A cat robot throws a laser dot on the floor, and the dot mustn't wander after a half-metre fall. Design the piece that holds the laser module in its seat.

Origin at the ball's centre, z out of the face, y up the face. The module is a cylinder 6 mm across and 10 mm long. Its front is centred at (0, 23.5, 28.6) and its beam dips 27° below z. The display carrier already forms the upper half of the seat, which stops 0.1 mm above the module's middle, and it blocks the module in front. Nothing yet stops it sliding back. Two posts on the carrier, 4.2 mm across, end at z=24.1 at (±7.2, 22.2). They take 2 mm thread-forming screws, driven from behind. Two thin leads leave the middle of the module's back and must stay free. We need 30,000 a year.

The module needs squeezing from below and a stop behind it, and one small ABS moulding can do both.

A flange 1.5 mm thick and 19.2 mm long spans the two posts and sits flat on their ends, so the screws can't crush the laser however hard they are driven. The grip has to come from the bore instead, and a plain bore can't be sure of it: at 5.96 mm for a 6 mm module, the clamp's half would reach only 0.02 mm into the module's outline, while module and mouldings each scatter by about 0.05 mm. A module with 0.05 mm of play over 5 mm of seat tilts by 0.6°, and the dot wanders. So the clamp's bore is 6.2 mm, which gives crushed plastic somewhere to go, and two crush ribs run along it, 45° to either side of its lowest line, 0.35 mm high and 1 mm wide at the root. They reach 0.25 mm into the module's outline. The play of the screws in their 2.3 mm holes lets the clamp back away from the module by 0.1 mm there, and scatter can take another 0.1 mm, which still leaves 0.05 mm of squeeze. The clamp's half stops 0.1 mm below the module's middle, which leaves 0.2 mm between the two halves, so they never meet before the module is held.

A finger 3 mm wide runs back under the module and hooks up behind it with 0.2 mm to spare. It covers only the lower edge of the back, so the leads leave freely. The mould parts at the flat back of the flange, and a tongue of the core reaches down to form the inside of the hook. The finger's top follows the bore's curve all the way back to the hook: with a flat top, a wedge up to 0.4 mm deep would be shut in between finger and flange along both edges of the finger. The crush ribs run out at the flange's back, and their flanks slope enough for the core to draw off them, so no slide is needed.

The part in OpenSCAD (millimetres):

```openscad
// Laser clamp.

$fn = 96;

PLAY = 0.1;
TAPER = 0.6;
CLEAR_D = 2.3;
SEAT_T = 1.5;
LASER_D = 6;
LASER_L = 10;
LASER_Y = 23.5;
LASER_Z = 28.6;
LASER_DIP = 27;
CLAMP_SCREWS = [[-7.2, 22.2], [7.2, 22.2]];
CLAMP_Z = 22.6;
HOOK_W = 3;
BORE_D = LASER_D + 2 * PLAY;
CRUSH_H = 0.35;
eps = 0.01;

module at_laser() {
    translate([0, LASER_Y, LASER_Z]) rotate([LASER_DIP, 0, 0]) children();
}

module slab(w, l, z0, z1) {
    translate([-w / 2, -l / 2, z0]) cube([w, l, z1 - z0]);
}

// A drafted rib, w by l at its tip.
module rib(w, l, root, tip) {
    h = tip - root;
    e = h * tan(TAPER);
    translate([0, 0, root])
        linear_extrude(h, scale = [w / (w + 2 * e), l / (l + 2 * e)])
            square([w + 2 * e, l + 2 * e], center = true);
}

// the bore, less two crush ribs that squeeze the laser
module bore_profile() {
    difference() {
        circle(d = BORE_D);
        for (a = [225, 315])
            rotate(a) translate([BORE_D / 2, 0])
                polygon([[-CRUSH_H, 0], [0.25, -1], [0.25, 1]]);
    }
}

difference() {
    union() {
        difference() {
            translate([0, LASER_Y + 0.2, 0])
                rib(LASER_D + 2.2, 7.2, CLAMP_Z, LASER_Z);
            at_laser() {
                slab(12, 20, -0.4, 6);
                translate([0, 5 - PLAY, 0]) slab(12, 10, -LASER_L, 0);
            }
        }
        translate([0, 0, CLAMP_Z])
            linear_extrude(SEAT_T)
                hull()
                    for (p = CLAMP_SCREWS) translate(p) circle(d = 4.8);
        // a finger that hooks behind the laser; the bore hollows its top
        at_laser()
            translate([0, -LASER_D / 2, 0])
                slab(HOOK_W, 2.8, -LASER_L - 1.3, -4.4);
    }
    at_laser()
        translate([0, 0, -LASER_L - 2 * PLAY])
            linear_extrude(LASER_L + 2 * PLAY) bore_profile();
    for (p = CLAMP_SCREWS)
        translate([p[0], p[1], CLAMP_Z - eps])
            cylinder(d = CLEAR_D, h = SEAT_T + 2 * eps);
}
```
